A thin upright tube down the back of a worn frame takes the push of the back pads. Its foot stands on a crossbeam, and the tube's end is open. Make the piece that ties the two together.

Datum: the tube's axis at the beam's top face. The tube is 20 x 10 mm outside with a 1 mm wall. Its rear wall has two 3.4 mm holes, 6 mm to each side of the axis and 6 mm up. The beam's top wall is 1.2 mm thick, with a 5.5 mm hole on the axis for an M5 x 10 screw from below. Expect about 100 N fore and aft at the foot. The first rivet inside the tube is 115 mm up. Twenty a year.

The tube has no end face to screw to, so a small block goes inside it and carries the threads. It is 17.8 x 7.8 mm, 0.2 under the tube's bore each way, so that it slides in by hand.

An M5 thread in its lower end pulls the tube down onto the beam. It is 10.5 mm deep, where the screw reaches 8.8 mm past the beam's wall. About 1.3 mm of metal stays beside the thread at the thinnest, enough for 100 N. Two M3 threads right through take screws from the rear and draw the block against that wall, and the M5 thread is set 0.1 mm off the block's middle to stay on the tube's axis.

A length of 20 mm covers the M5 hole with some to spare. The block is milled from 6061-T6 bar, with its corners rounded by 1 mm to start easily in the tube.

CAD program (OpenSCAD, mm):

```openscad
// Spine plug. The beam's top face is at z = 70 and the tube's axis at x = 0, y = -0.1; y points rearward.

$fn = 96;

pitch = 0.8;  // M5
post_foot = 40;
plug_play = 0.2;
pelvis = 30;
spine_w = 20;
spine_d = 10;
spine_wall = 1;
spine_foot = post_foot + pelvis;
spine_plug_long = 20;
spine_screws = [[-6, 76], [6, 76]];

wide = spine_w - 2 * spine_wall - plug_play;
deep = spine_d - 2 * spine_wall - plug_play;
eps = 0.01;

// A hole from the origin down along -z.
module drill(d, deep) {
    translate([0, 0, -deep])
        cylinder(d = d, h = deep + eps);
}

// Blind tapped hole, drilled two pitches deeper.
module tap(d, deep) {
    drill(d, deep);
    drill(d - pitch, deep + 2 * pitch);
}

// Bolts the tube's foot to the crossbeam.
module spine_plug() {
    difference() {
        rotate([90, 0, 0])
            linear_extrude(height = deep, center = true)
                translate([-wide / 2, spine_foot])
                    offset(r = 1) offset(delta = -1)
                        square([wide, spine_plug_long]);

        translate([0, -plug_play / 2, spine_foot])
            rotate([180, 0, 0])
                tap(5, 10.5);

        for (p = spine_screws)
            translate([p[0], deep / 2, p[1]])
                rotate([-90, 0, 0])
                    drill(3, deep + eps);
    }
}

spine_plug();
```
